Make the closure for the air cylinder of a spring-shut valve, four to a machine and 120 a year, which stands over a valve body at up to 200 °C. Measured from the rim of the steel cylinder, 38 mm across with an M34 x 1 thread inside that is 8 mm deep, the piston's top lies 16 mm down in a 32 mm bore; a spring, 20 mm in diameter and 2.5 mm in wire, stands on the piston 18 mm down and must be held at 22 mm long, where it pushes with 186 N at 18.6 N/mm. The piston's stem ends 6 mm down and may rise by only 0.4 mm, against an M5 x 25 stop screw with a lock nut, while air drives the piston up with 388 N.

All its working surfaces are round and share one axis, so the cap is turned, from 6061 that is then anodised.

Its 38 mm head bears on the cylinder's rim. That fixes the spring's length, however hard the cap is tightened: the pocket's floor lies 4 mm above the rim, 22 mm from the spring's foot. The pocket is 21 mm wide, and its skirt reaches down to 2 mm above the piston, which keeps the spring upright. The thread catches when the spring is pressed by about 3 mm, or 56 N, so the cap can be started by hand.

The top is 8 mm thick and tapped M5 for the stop screw. That is ten turns for the piston's push. The screw is run down to the shut stem and backed off by half a turn, 0.4 mm, so the lift needs no close lengths.

A 2 mm vent, 6 mm off the axis, lets air out over the piston and stays clear of lock nut and spring. Two flats, 32 mm apart, take a spanner.

CAD program (FreeCAD, mm):

```python
"""Valve cap. Seats the spring and carries the screw that ends the lift: it is run on to the shut stem, backed off half a turn and locked. The cylinder's rim lies at z = 76, and z points out of the cylinder."""

import FreeCAD as App
import Part
from FreeCAD import Vector

SIDES = (-1, 1)
BARREL_D = 38
BARREL_TOP = 76
PISTON_D = 32
PISTON_Z = 52
PISTON_H = 8
CAP_THREAD, CAP_H, CAP_RELIEF, CAP_SKIRT, CAP_FLATS, CAP_FLATS_H, CAP_TOP, CAP_VENT, CAP_VENT_X = 34, 8, 2, 27, 32, 6, 88, 2, 6
SPRING_Z = 58
SPRING_L = 22
SPRING_POCKET = 21


def block(xs, ys, zs):
    size = [abs(b - a) for a, b in (xs, ys, zs)]
    return Part.makeBox(*size, Vector(min(xs), min(ys), min(zs)))


def pierce(shape, d, places, reach=100):
    """Holes right through, along z."""
    return shape.cut([Part.makeCylinder(d / 2, 2 * reach, Vector(x, y, -reach)) for x, y in places])


def flats(shape, across, zs):
    """Two spanner flats, facing -y and +y."""
    return shape.cut([block((-across, across), (side * across / 2, side * across), zs) for side in SIDES])


def turned(profile):
    """A profile of (diameter, z), revolved about z; a third number chamfers that corner."""
    corners = [Vector(d / 2, 0, z) for d, z, *_ in profile]
    points = []
    for i, corner in enumerate(corners):
        if len(profile[i]) == 3:
            edge = profile[i][2]
            for neighbour in (corners[i - 1], corners[(i + 1) % len(corners)]):
                direction = (neighbour - corner).normalize()
                points.append(corner + direction * edge)
        else:
            points.append(corner)
    section = Part.Face(Part.makePolygon(points + [points[0]]))
    return section.revolve(Vector(0, 0, 0), Vector(0, 0, 1), 360)


skirt, seat = PISTON_Z + PISTON_H + CAP_RELIEF, SPRING_Z + SPRING_L
part = turned([(5, seat), (SPRING_POCKET, seat), (SPRING_POCKET, skirt, 0.5), (CAP_SKIRT, skirt, 0.3), (CAP_SKIRT, BARREL_TOP - CAP_H),
               (CAP_THREAD, BARREL_TOP - CAP_H, 0.8), (CAP_THREAD, BARREL_TOP - CAP_RELIEF), (PISTON_D, BARREL_TOP - CAP_RELIEF), (PISTON_D, BARREL_TOP),
               (BARREL_D, BARREL_TOP, 0.3), (BARREL_D, CAP_TOP, 0.5), (5, CAP_TOP)])
part = flats(part, CAP_FLATS, (CAP_TOP - CAP_FLATS_H, CAP_TOP))
part = pierce(part, CAP_VENT, [(CAP_VENT_X, 0)])

result = part
Part.show(result)
```
